An elastic cord holds the luggage on our trolley, and each end needs a hook that catches the platform's front bar, a round tube 15.9 mm in diameter. People put it on and take it off by hand, sometimes in gloves, and it shouldn't scratch the paint.

The cord is 6.5 mm thick and pulls with up to 78 N, in line with the bar's centre. Its end goes through the hook, is doubled back and is squeezed in a steel band. That knot is 15 mm long, 14 mm wide and 7 mm thick. It must bear on the hook and stay clear of the bar.

The second hook sits 34 mm along the bar. Outdoor use. 200,000 a year.

Paint and gloves both speak for plastic, and the quantity pays for an injection mould. I use polypropylene, in a black grade stabilised against sunlight, since the plain kind turns brittle outdoors. The body is flat and 9 mm thick, well inside the 34 mm spacing, and parts in its middle plane with 1 degree of draft on its outline. The pockets' walls have the same draft, since straight ones would drag on the mould.

The throat is 19 mm across, enough for the 15.9 mm bar, but that alone doesn't let the hook drop over it freely. On its way in, the bar must pass between the knot and the hook's tip. With a tip 10 mm behind the bar's centre, only 16 mm would be open there, and 12 mm when the knot's doubled strand is turned towards the tip. So the tip ends 4 mm behind the bar's centre, which opens the gap to 19 and 17 mm.

The arm is weakest about 30 mm behind the bar's centre, where its hollow back leaves it 9.7 mm deep. The cord pulls 12 mm off the arm's centre there: 78 × 12 = 0.94 Nm, which with the direct pull makes roughly 9 MPa in the ribbed section.

Pockets 3 mm deep in both faces leave a 3 mm web, 2 mm rims and three ribs, so no part is thick enough to sink badly.

The cord runs through a round socket that narrows from 7.2 to 6.8 mm. The doubled end can't follow and seats on its inner face. That face is 32 mm behind the bar's centre, which leaves about 9 mm between knot and bar.

CAD program (CadQuery, mm):

```python
"""Hook. Flat in x and y, with pockets in both faces; the cord leaves along -x."""

import math

import cadquery as cq

DRAFT = 1
HOOK_T, HOOK_RIM, HOOK_POCKET, POCKET_R, HOOK_R, THROAT_R = 9, 2, 3, 1.2, 21, 9.5
HOOK_TAIL, HOOK_BACK, HOOK_TIP = -42, 17, -4  # the bar passes between tip and knot
HOOK_RIBS = [(-19, 14, 90), (-1, 15, 80), (13, -4, -20)]  # x, y and angle
SOCKET_FROM, SOCKET_TO, SOCKET_D = -49, -32, 14
SOCKET_BORE, SOCKET_MOUTH = 6.8, 7.2

outline = (
    cq.Workplane("XY")
    .moveTo(-1, THROAT_R - 1)
    .lineTo(SOCKET_TO - 2, SOCKET_D / 2)
    .lineTo(SOCKET_TO - 2, 4.5)
    .lineTo(HOOK_TAIL - 1, 4.5)
    .lineTo(HOOK_TAIL, HOOK_BACK)
    .radiusArc((-11, HOOK_R), -70)
    .threePointArc((HOOK_R - 2, 1), (HOOK_TIP, 2.5 - HOOK_R))
    .lineTo(HOOK_TIP, 5 - HOOK_R)
    .lineTo(-1, -THROAT_R - 1)
    .threePointArc((THROAT_R - 1, -1), (-1, THROAT_R - 1))
    .close()
)
throat, bend, back = sorted(outline.edges("%CIRCLE").vals(), key=lambda e: e.radius())

pockets = (
    outline.offset2D(-HOOK_RIM)
    .extrude(HOOK_T / 2)
    .cut(
        cq.Workplane("XY")
        .box(2 * (SOCKET_TO - SOCKET_FROM), SOCKET_D + HOOK_RIM, 2 * HOOK_T)
        .translate((SOCKET_FROM, 0, 0))
    )
)
for x, y, angle in HOOK_RIBS:
    rib = cq.Workplane("XY").box(2 * THROAT_R, HOOK_RIM, 2 * HOOK_T)
    pockets = pockets.cut(rib.rotate((0, 0, 0), (0, 0, 1), angle).translate((x, y, 0)))
cores = pockets.faces(">Z").wires().toPending().offset2D(-POCKET_R).vals()


def drafted_pocket(core):
    """In and out again rounds a pocket's ends; a little less out at the floor drafts its walls."""
    floor_r = POCKET_R - HOOK_POCKET * math.tan(math.radians(DRAFT))
    mouth, floor = (
        cq.Workplane(obj=core).toPending().offset2D(r).val()
        for r in (POCKET_R, floor_r)
    )
    floor = floor.translate(cq.Vector(0, 0, -HOOK_POCKET))
    return cq.Solid.makeLoft([mouth, floor], True)


pockets = cq.Compound.makeCompound([drafted_pocket(core) for core in cores])


def drafted_prism(points):
    return cq.Workplane("XY").polyline(points).close().extrude(HOOK_T / 2, taper=DRAFT)


def drafted_round(arc, side):
    """Cone on an arc of the outline; side is 1 to widen upwards, -1 to narrow."""
    r = arc.radius()
    top = r + side * HOOK_T / 2 * math.tan(math.radians(DRAFT))
    return cq.Solid.makeCone(r, top, HOOK_T / 2, arc.arcCenter())


# The shank's lower edge runs on into the tail and into the bend
shank = drafted_prism([(-39.5, 6.75), (0.1, 8.55), (-12, 24), (-39.5, 24)])
tail = drafted_prism(
    [(HOOK_TAIL - 1, 4.5), (SOCKET_TO - 2, 4.5), (SOCKET_TO - 2, 24), (-41.44, 24)]
)
shank = shank.union(tail).cut(drafted_round(back, 1))

# The bend, open from the tip to the shank
bow = (
    drafted_prism(
        [
            (30, -30),
            (30, 30),
            (-16, 30),
            (-16, 23.3),
            (3, 4),
            (0.5, -7.75),
            (HOOK_TIP, 5 - HOOK_R),
            (HOOK_TIP, -30),
        ]
    )
    .intersect(cq.Workplane(obj=drafted_round(bend, -1)))
    .cut(drafted_round(throat, 1))
)

half = shank.union(bow).cut(pockets)
hook = half.union(half.mirror("XY"))

socket = (
    cq.Workplane("XY")
    .polyline(
        [
            (SOCKET_FROM, SOCKET_MOUTH / 2),
            (SOCKET_TO, SOCKET_BORE / 2),
            (SOCKET_TO - 0.4, SOCKET_D / 2),
            (SOCKET_FROM + 0.3, SOCKET_D / 2 - 1),
        ]
    )
    .close()
    .revolve(360, (0, 0, 0), (1, 0, 0))
)

result = hook.union(socket)
```
